Static charge in a waste canister has to reach an earth lead on top of its cap, and this post is the link. The lead ends in a 4 mm plug, 18 mm long, which pulls with up to 15 N and gets knocked sideways. Below, a conductive tube, 3.2 mm outside, hangs in the solvent and must be gripped. Taking the cap's top face as zero, the port is a plain 6.4 mm hole to 4 mm deep, then full 1/4-28 UNF thread to 11.1 mm, then a 5.5 mm bore to 14 mm, where a 30° seat starts at 5.3 mm diameter. No vapour may escape. The post may add 0.2 megohm. It needs room for fingers and, above them, a 12.5 mm label. Make 3,000 a year.

Conductive PP (ESD grade) resists the solvents and is turned from 6.35 mm rod, the thread's own diameter, so the shank stays as extruded. At 10⁴ ohm cm its 18 mm solid middle adds about 65 kilohm; the grade must be bought to that.

The lower end is a ferrule slimmer than the seat. Half a turn past touch closes it on the tube, which is already a push fit in a 3.1 mm bore, 6 mm deep. The same ferrule seals the port. Both bores are blind, so vapour has no way through.

The socket is 4 mm wide and 20 mm deep with a lead-in. The post stands 29.2 mm high, which puts the socket's end 8.5 mm above the cap. The section at the cap's face, where a knock bends it most, is therefore solid, and the plain shank bears in the 6.4 mm hole instead of the thread.

The model, in FreeCAD:

```python
"""Earth stem. Screws into the cap's port: its ferrule seals there and grips the dip tube. Both bores are blind, so no vapour leaves here."""

from math import radians, tan

import FreeCAD as App
import Part
from FreeCAD import Vector

UNF_D = 6.35
UNF_PITCH = 0.907
TUBE_D = 3.2
SOCKET_D, SOCKET_DEPTH = 4, 20  # 4 mm plug of the earth lead
MOUTH, LEAD = 0.15, 0.5
PORT_DEPTH = 10
SEAT_D = 5.3
SEAT_ANGLE = 30
STEM_SINK = 4
FITTING_THREAD = 6.2
FERRULE_D = SEAT_D
FERRULE_CONE = 2.4
TIP_D = 4.2
FERRULE_Z = -FITTING_THREAD - LEAD
TIP_DEPTH = PORT_DEPTH + (SEAT_D - TIP_D) / 2 / tan(radians(SEAT_ANGLE / 2))
STEM_D, STEM_H, STEM_EDGE = UNF_D, 29.2, 0.3
STEM_NIP = UNF_PITCH / 2  # drawn tight, half a turn into its seat
STEM_DROP = STEM_SINK + STEM_NIP
DIP_HOLE, DIP_GRIP, DRILL_POINT = TUBE_D - 0.1, 6, 140  # push fit for the dip tube


def drill_point(d):
    return d / 2 * tan(radians(90 - DRILL_POINT / 2))


def ferrule(drop=0):
    """Outline from the ferrule's tip to the start of the thread. It is slimmer than its seat, so that the tip closes first."""
    points = [(TIP_D, -TIP_DEPTH), (FERRULE_D, FERRULE_CONE - TIP_DEPTH), (FERRULE_D, FERRULE_Z), (UNF_D, -FITTING_THREAD)]
    return [(d / 2, z - drop) for d, z in points]


tip = -STEM_DROP - TIP_DEPTH
outline = ferrule(STEM_DROP) + [(STEM_D / 2, STEM_H - STEM_EDGE), (STEM_D / 2 - STEM_EDGE, STEM_H)]
# Socket for a 4 mm plug
outline += [
    (SOCKET_D / 2 + LEAD, STEM_H),
    (SOCKET_D / 2, STEM_H - LEAD),
    (SOCKET_D / 2, STEM_H - SOCKET_DEPTH),
    (0, STEM_H - SOCKET_DEPTH - drill_point(SOCKET_D)),
]
# Bore for the dip tube
outline += [
    (0, tip + DIP_GRIP + drill_point(DIP_HOLE)),
    (DIP_HOLE / 2, tip + DIP_GRIP),
    (DIP_HOLE / 2, tip + MOUTH),
    (DIP_HOLE / 2 + MOUTH, tip),
]

profile = Part.Face(Part.makePolygon([Vector(r, 0, z) for r, z in outline + outline[:1]]))
stem = profile.revolve(Vector(0, 0, 0), Vector(0, 0, 1), 360)

result = stem
Part.show(result)
```
